- Keeps dirt and knocks off a motor's power receptacle until the cable is plugged in.
- Datum: top of the receptacle's collar, 29 across.
- Above it stands a threaded barrel, 28.6 across and 15.8 high, open at the top with pins inside.
- Four screw heads round the collar leave a circle of 32.7 free, up to 1.4 above the datum.
- Goes on with a push and comes off with a pull, with gloves on; no turning.
- Must stay on in transit and leave the thread undamaged.
- Total height above the datum: 35 at most.
- Needed: 10,000 a year, as a throw-away item.

Pushing over a thread without hurting it calls for something soft, so the cap is moulded in TPE.

The bore is 28.2 at its inner end, 0.4 less than the barrel, and the rubber's stretch holds it. Towards the mouth it widens to 28.5 and then flares to 29.1, so it finds the barrel before it starts to grip.

It is 15.8 deep, so the roof meets the barrel as the mouth meets the collar. The roof is 1.5 thick; the wall is 1.4 at the roof and thins to 1.1 near the mouth. At 31 across the skirt passes between the screw heads.

For gloved fingers there is a rim of 34 round the top, well above the screws. A pip, 3.6 thick and 6 high, stands in the middle; the plastic enters the mould through it. Overall height is 23.3.

The part in CadQuery (millimetres):

```python
"""Power cap."""

import cadquery as cq

POWER_THREAD_D = 28.6
POWER_BARREL_L = 18.3
POWER_COLLAR_L = 2.5
CAP_D, CAP_H, CAP_RIM_D, CAP_RIM_T, PIP_D, PIP_H = 31, 17.3, 34, 1.8, 3.6, 6
GRIP = 0.4  # by which the bore's inner end is smaller than the barrel, in diameter

CAP_DEPTH = POWER_BARREL_L - POWER_COLLAR_L


def make_power_cap():
    bore, rim = (POWER_THREAD_D - GRIP) / 2, CAP_H - CAP_RIM_T
    cap = (
        cq.Workplane("XZ")
        .polyline([
            (0, CAP_DEPTH), (bore, CAP_DEPTH), (bore + 0.15, 0.3), (bore + 0.45, 0),
            (CAP_D / 2 - 0.15, 0), (CAP_D / 2, rim),
            (CAP_RIM_D / 2, rim), (CAP_RIM_D / 2 - 0.1, CAP_H),
            (PIP_D / 2, CAP_H), (PIP_D / 2 - 0.3, CAP_H + PIP_H), (0, CAP_H + PIP_H),
        ])
        .close()
        .revolve(360, (0, 0, 0), (0, 1, 0))
    )
    # the bore's inner end, both sides of the rim's top and root, and the pip's foot; not the rim's lower edge
    return (
        cap.edges("%CIRCLE")
        .filter(lambda e: rim - 0.1 < e.Center().z < CAP_H + 0.1 and e.radius() < CAP_RIM_D / 2 - 0.05)
        .fillet(0.5)
    )


result = make_power_cap()
```
